When the terminals of our 315 kVA dry-type transformer are short-circuited, the low-voltage coil is pressed inward with an estimated 0.3 MPa. We need a piece that carries the coil's straight sides to the core limb.

All distances are from the limb's centreline. Four glass bands go round the limb, each 30 mm wide and 1 mm proud, at 190 mm pitch about the coil's mid-height. Their faces lie at 60 mm. The coil's smooth inner tube lies at 76 mm and is 690 mm high; the foil wound on it is 640 mm high. The thrust arrives along four upright rows on each side, 62 mm apart, so one piece takes 0.3 × 62 × 640 = 11.9 kN.

The piece goes in from above after the coil, past the bands. Cooling air at 40 °C must rise between the rows. The coil trips at 100 °C, and the core is earthed. Each transformer takes 24, so 7,200 a year.

The gap is 76 − 60 = 16 mm, so this is a straight stick 16 mm deep, sawn from pultruded glass-fibre flat bar. The material insulates, and its fibres run lengthwise, the way the stick bends.

It touches the limb side only at the bands. At 12 mm wide it presses on them with 11,900 / (4 × 30 × 12) = 8.3 MPa. Between bands it spans 160 mm under 18.6 N/mm: taken as simply supported, 18.6 × 160² / 8 over a modulus of 512 mm³ gives 116 MPa. Common polyester bar bears about 240 MPa cold but only about half of that at 100 °C, which leaves no margin. The bar must therefore be of epoxy resin rated for 155 °C, with a flexural strength of at least 250 MPa at 100 °C on its data sheet, over twice the stress. The 12 mm width also leaves 50 mm open between rows for air.

The length is 680 mm. That backs the whole foil and stops 5 mm inside each end of the coil.

One end is bevelled across the full depth over 25 mm. With the bevel toward the limb, the tip rides over the edges of the bands while the long side slides down the smooth tube. A square end would catch on each band. The bevel ends up below the lowest band, so all four bands meet the full section.

Wound tape and tube never leave exactly 16 mm. Each stick is therefore sawn 2 mm over the drawn depth, dressed down to its own gap and driven in with wet epoxy on its limb side, which bonds it to the bands and keeps it from dropping. The coil side stays dry, so that the coil can grow as it warms.

The model, in FreeCAD:

```python
"""Limb wedge. Its long side slides on the LV coil's smooth tube, and its bevel rides over the limb's bands. x = 0 is the stick's mid-depth, 68 mm from the limb's centreline, and +x points to the limb."""

import FreeCAD as App
import Part
from FreeCAD import Vector

LIMB_W = 115
BARRIER_T = 1.5
BAND_T = 1
OBLONG_X = 58
LV_IN = 18
CORE_GAP = OBLONG_X + LV_IN - LIMB_W / 2 - BARRIER_T - BAND_T
WEDGE_W = 12
WEDGE_L = 680
WEDGE_TIP = 25


def wedge(thickness, width, length, tip):
    """A stick that hangs from z = 0, its tip bevelled on the side toward +x."""
    x, y = thickness / 2, -width / 2
    profile = Part.makePolygon([
        Vector(-x, y, 0),
        Vector(x, y, 0),
        Vector(x, y, tip - length),
        Vector(-x, y, -length),
        Vector(-x, y, 0),
    ])
    return Part.Face(profile).extrude(Vector(0, width, 0))


result = wedge(CORE_GAP, WEDGE_W, WEDGE_L, WEDGE_TIP)
Part.show(result)
```
